This shaft carries a viscometer's spindle and must turn almost without friction against a full-scale torque of 0.0673 N mm. It stands upright in a jewel. Datum: bottom of the jewel's cup, z up.

- Cup jewel: sapphire, 0.5 mm radius, opening at 90°.
- Ring jewel: 1.00 mm bore, z 60.1 to 61.6, behind a funnel with a 1.2 mm throat that starts at z 58.9.
- Crank with 2 mm bore, z 3.4 to 7.4; M2 set screw from the front at z 5.4.
- Collet with 2 mm bore, z 44.9 to 56.9; M2 set screw from the right at z 51.4.
- Between them it passes a 3 mm bore without touching.
- It can lift 1 mm; a motor shaft ends at z 65.9.
- Weight on the point 0.3 N; worst torque 70 N mm.
- 1,500 a year; vapour may reach it.

The point settles the material. With a 0.25 mm radius in the 0.5 mm cup, 0.3 N makes a contact about 0.009 mm in radius, and the peak pressure is 1.5 × 0.3 / (π × 0.0092²), roughly 1.7 GPa. Soft stainless would flatten, so I turn the shaft from 420, harden it to 54 HRC, then grind and polish it.

The point's half angle is 20°, well inside the cup's 45°, so only the tip touches.

The body is 1.98 mm, a sliding fit in crank and collet with 0.5 mm of air in the 3 mm bore. At 70 N mm its shear is about 60 MPa at the flats. The top is reduced to 0.96 mm for the ring jewel and tapers to 0.6 mm at the end to find the funnel. The total length of 62.9 mm leaves 2 mm under the motor shaft when lifted.

Two flats, 0.8 mm from the axis and 2 mm long, take the set screws, so crank and collet are located in height and angle.

The model, in FreeCAD:

```python
"""Needle shaft. Z 0 lies 10.9 mm above the bottom of the jewel's cup, so the point stands at z -10.9."""

import FreeCAD as App
import Part
from FreeCAD import Vector
from math import cos, radians, sin, tan

RIGHT = Vector(1, 0, 0)
FORE = Vector(0, -1, 0)
SLIP = 0.02
FLAG_Z = 44
COLLET_H = 10
COLLET_SCREW = 6.5
PIVOT_LIFT = 1
JEWEL_Z = -10
JEWEL_H = 2.5
JEWEL_CUP = 0.9
JEWEL_FLOOR = 1
NEEDLE_D, NEEDLE_TIP, NEEDLE_SHOULDER, NEEDLE_TOP, NEEDLE_JOURNAL = 2, JEWEL_Z - JEWEL_CUP, 45, 52, 1
NEEDLE_FLAT, NEEDLE_FLAT_L = 0.8, 2  # notches that key and locate the spindle crank and the collet by their set screws
POINT = (0.25, 20)
JEWEL_CRANK = (JEWEL_Z - JEWEL_H - JEWEL_FLOOR, JEWEL_Z, -2.5, 2.5)  # faces of the two arms, from below
SPINDLE_CRANK = (-20, -15.5, -7.5, JEWEL_CRANK[2] - PIVOT_LIFT)
NEEDLE_SCREWS = [(FORE, sum(SPINDLE_CRANK[2:]) / 2), (RIGHT, FLAG_Z - COLLET_H + COLLET_SCREW)]


def slope(angle):
    return tan(radians(angle))


def on_ball(radius, angle, tip):
    """The point of a ball's outline that lies this angle below its equator; the ball stands on the tip."""
    return Vector(radius * cos(radians(angle)), 0, tip + radius * (1 - sin(radians(angle))))


def aimed(at, way):
    """A place whose Z axis points that way."""
    return App.Placement(at, App.Rotation(Vector(0, 0, 1), way))


d, journal = NEEDLE_D - SLIP, NEEDLE_JOURNAL - 0.04

# half outline, with the rounded point and its cone at the lower end
radius, angle = POINT
tip = Vector(0, 0, NEEDLE_TIP)
touch = on_ball(radius, angle, NEEDLE_TIP)
cone_top = touch.z + (d / 2 - touch.x) / slope(angle)
ball = Part.Arc(tip, on_ball(radius, (90 + angle) / 2, NEEDLE_TIP), touch).toShape()
sides = Part.makePolygon([
    touch,
    Vector(d / 2, 0, cone_top),
    Vector(d / 2, 0, NEEDLE_SHOULDER),
    Vector(journal / 2, 0, NEEDLE_SHOULDER + 0.5),
    Vector(journal / 2, 0, NEEDLE_TOP - 0.5),
    Vector(0.6 / 2, 0, NEEDLE_TOP),
    Vector(0, 0, NEEDLE_TOP),
    tip,
])
outline = Part.Wire([ball] + sides.Edges)
needle = Part.Face(outline).revolve(Vector(0, 0, 0), Vector(0, 0, 1), 360)

for way, z in NEEDLE_SCREWS:
    notch = Part.makeBox(NEEDLE_FLAT_L, NEEDLE_FLAT_L, NEEDLE_D, Vector(-NEEDLE_FLAT_L / 2, -NEEDLE_FLAT_L / 2, 0))
    place = aimed(Vector(0, 0, z) + way * NEEDLE_FLAT, way)
    needle = needle.cut(notch.transformed(place.toMatrix()))

result = needle
Part.show(result)
```
